The body of a fanless servo motor holds the stator, joins two end shields and sheds about 130 W into still air at 40 °C. From its front end, 148 mm ahead of the rear one, it takes a steel stack of 80.07 to 80.17 mm diameter from 43 to 113 mm, which must stay put under 11.6 N m at 100 °C, and at each end a 79.94 mm register 6.5 mm long with an O-ring. Four M5 bolts pass lengthwise at (42.5, −25.5) mm and its quarter turns, and a tool must reach M6 bolts on the diagonals, 50 mm from the axis, past a rear shield that reaches 56.6 mm out there. Two cable sockets with 26 mm square feet, M3 screws 19.8 mm apart and 14 mm lead holes stand 49 mm above the axis, at 14.8 and 133.2 mm. The stack has a 4.2 mm wide notch on top, 38.7 mm from the axis. Yearly need: 5,000.

Fins, bolt channels and tool access all run lengthwise, so one extruded 6063-T6 profile provides them, sawn to 149 mm and faced to 148 ± 0.05 mm, since its length sets the preload on the bearings. Three sides have eleven fins each over a wall of about 4 mm. The top is a flat deck for the sockets. Each hollow corner has a 5.3 mm radius centred on the flange bolt, so a 10 mm tool finds room along the body. The rear shield covers the corners' rear end, though: a 5 mm ball-end key must lean out by about 4° to pass it.

One 80 mm bore takes both registers and the stack, which is shrunk in and stops against a land 0.7 mm high. The bore's tolerance of −0.03 to 0 gives 0.07 to 0.20 mm of interference. Heating to 100 °C takes away 0.07 mm, so an M4 hole in the deck lets a set screw key the stack by its notch.

The sockets' M3 holes are blind and leave about 2 mm over the bore, which keeps them tight. Paint is masked from the bore, the end faces and the deck under the sockets, so that these carry the earth.

The body alone misses the 130 W. At 100 °C its 0.13 m² of surface gives still air about 51 W (6.5 W/m²K, 60 K), and its outline of 0.053 m² radiates about 26 W: 77 W in all. The other 53 W leave through the flange, so full load is rated, as is usual for servo motors, with the motor bolted to a painted aluminium plate of at least 300 x 300 x 10 mm that stands free in the air, or to a machine frame that cools as well. The plate's 0.17 m² of free surface sheds 53 W at 28 K above the air (11 W/m²K), which leaves 32 K to drive the heat there. The way takes about 27 K: some 0.1 K/W each in the body's front end and the flange shield, and 0.15 K/W in each of the two bolted joints. Data sheet and mounting instructions name the plate; without it, the load must come down until the losses are no more than 77 W.

The part in CadQuery (millimetres):

```python
"""Housing. z runs along the motor's axis from the front end to the rear; y points up, to the deck."""

from math import radians, tan
import cadquery as cq

LEAD_IN = 0.5
TAP_DRILL = {3: 2.5, 4: 3.3, 5: 4.2}
DRILL_POINT = 140
FLANGE_L = 19
BODY_W, HOUSING_L, DECK = 100, 148, 49
FIN_ROOT_R, FIN_TIP_R = 44, 0.4
FIN_GAPS = [(1.5, 5.3), (6.8, 11), (14.2, 18.8)]  # from the middle of each side
TIE_GAP, TIE_CHANNEL = (22, 27), 7
FORK_GAP, FORK_FLOOR = (28.5, 30.8), 47
FLUTE_APEX, FLUTE_R, FLUTE_EDGE, FLUTE_BEVEL = 27.5, 5.3, 33.7, 1.5  # the hollow corners
BORE_D, EXTRUDED_BORE, SHOULDER_L, SHOULDER_RAMP = 80, 78, 4, 3
TIE_OUT, TIE_ALONG = 42.5, 25.5  # four channels take the tie bolts; their mirror images stay empty
SOCKET_INSET = 14.8
LEAD_HOLE, DECK_THREAD, DECK_DRILLED = 14, 6.7, 7.6
STACK_AT, SHEET_T, SHEETS = 62, 0.5, 140
STACK_L = SHEETS * SHEET_T
FOOT_HOLES = 19.8
HOUSING_AT = FLANGE_L
STACK_MID = STACK_AT + STACK_L / 2
SOCKETS_AT = (SOCKET_INSET, HOUSING_L - SOCKET_INSET)


def pinwheel(x, y):
    return [(x, y), (-y, x), (-x, -y), (y, -x)]


FOOT_SPOTS = pinwheel(FOOT_HOLES / 2, FOOT_HOLES / 2)


def turned(points):
    """A turned shape, from (diameter, z) points."""
    section = cq.Workplane("XZ").polyline([(d / 2, z) for d, z in points]).close()
    return section.revolve(360, (0, 0, 0), (0, 1, 0))


def tapped_hole(size, thread, drilled):
    """A blind tapped hole from z = 0 down."""
    core = TAP_DRILL[size]
    tip = drilled + core / 2 / tan(radians(DRILL_POINT / 2))
    return turned([(0, 0), (size, 0), (size, -thread), (core, -thread), (core, -drilled), (0, -tip)])


def side_gaps(fin_gaps):
    """The gaps between the fins of the +x side."""
    outside = BODY_W / 2 + 2
    r = TIE_CHANNEL / 2
    mouth = TIE_OUT + (r**2 - (TIE_GAP[1] - TIE_ALONG) ** 2) ** 0.5
    gaps = (
        cq.Workplane("XY")
        .moveTo(outside, TIE_GAP[0])
        .lineTo(TIE_OUT, TIE_GAP[0])
        .threePointArc((TIE_OUT - r, TIE_ALONG), (mouth, TIE_GAP[1]))
        .lineTo(outside, TIE_GAP[1])
        .close()
    )
    slots = [(a, b, (FIN_ROOT_R**2 - ((a + b) / 2) ** 2) ** 0.5) for a, b in fin_gaps]
    for a, b, root in slots + [(*FORK_GAP, FORK_FLOOR)]:
        gaps = gaps.moveTo(outside, (a + b) / 2).slot2D(2 * (outside - root), b - a)
    return gaps.extrude(HOUSING_L).mirror("XZ", union=True)


def extrusion():
    """The extrusion: a block with eleven fins a side, a deck on top and four hollow corners."""
    half = BODY_W / 2
    wall = [(half - FLUTE_BEVEL, FLUTE_EDGE), (half + 1, FLUTE_EDGE - FLUTE_BEVEL - 1)]
    flute = (
        cq.Workplane("XY")
        .polyline([(FLUTE_APEX, FLUTE_APEX), *wall, (half + 1, half + 1), *[(y, x) for x, y in wall[::-1]]])
        .close()
        .extrude(HOUSING_L)
        .edges("|Z")
        .edges(cq.selectors.NearestToPointSelector((0, 0, HOUSING_L / 2)))
        .fillet(FLUTE_R)
    )
    body = cq.Workplane("XY").center(0, (DECK - half) / 2).rect(BODY_W, DECK + half).extrude(HOUSING_L)
    for side in (0, 90, 180, 270):
        gaps = side_gaps(FIN_GAPS[2:] if side == 90 else FIN_GAPS)
        body = body.cut(flute.rotate((0, 0, 0), (0, 0, 1), side))
        body = body.cut(gaps.rotate((0, 0, 0), (0, 0, 1), side))

    def at_tip(edge):
        c = edge.Center()
        return max(abs(c.x), -c.y) > half - 0.01 or c.y > DECK - 0.01

    return body.edges("|Z").filter(at_tip).fillet(FIN_TIP_R)


def housing_bore():
    """(diameter, z) from the front: one bore for both shields and the stator, with a land for the stator to stop on."""
    stop = STACK_AT - HOUSING_AT
    return [(BORE_D + 1, 0), (BORE_D, 1), (BORE_D, stop - SHOULDER_L - SHOULDER_RAMP), (EXTRUDED_BORE + 0.6, stop - SHOULDER_L),
            (EXTRUDED_BORE + 0.6, stop), (BORE_D, stop), (BORE_D, HOUSING_L - 1), (BORE_D + 1, HOUSING_L)]


through = DECK - BORE_D / 2 + 2
deck = cq.Workplane("ZX", origin=(0, DECK, 0))  # local x runs along the motor's axis
foot_hole = tapped_hole(3, DECK_THREAD, DECK_DRILLED).val()

housing = extrusion().cut(turned([(0, 0), *housing_bore(), (0, HOUSING_L)]))
housing = (
    housing.copyWorkplane(deck)
    .pushPoints([(STACK_MID - HOUSING_AT, 0)])
    .hole(4, through)  # M4 for the stator's set screw
    .pushPoints([(z, 0) for z in SOCKETS_AT])
    .cskHole(LEAD_HOLE, LEAD_HOLE + 2 * LEAD_IN, 90, through)
    .pushPoints([(z + u, v) for z in SOCKETS_AT for u, v in FOOT_SPOTS])
    .cutEach(lambda loc: foot_hole.moved(loc), True)
)

result = housing
```
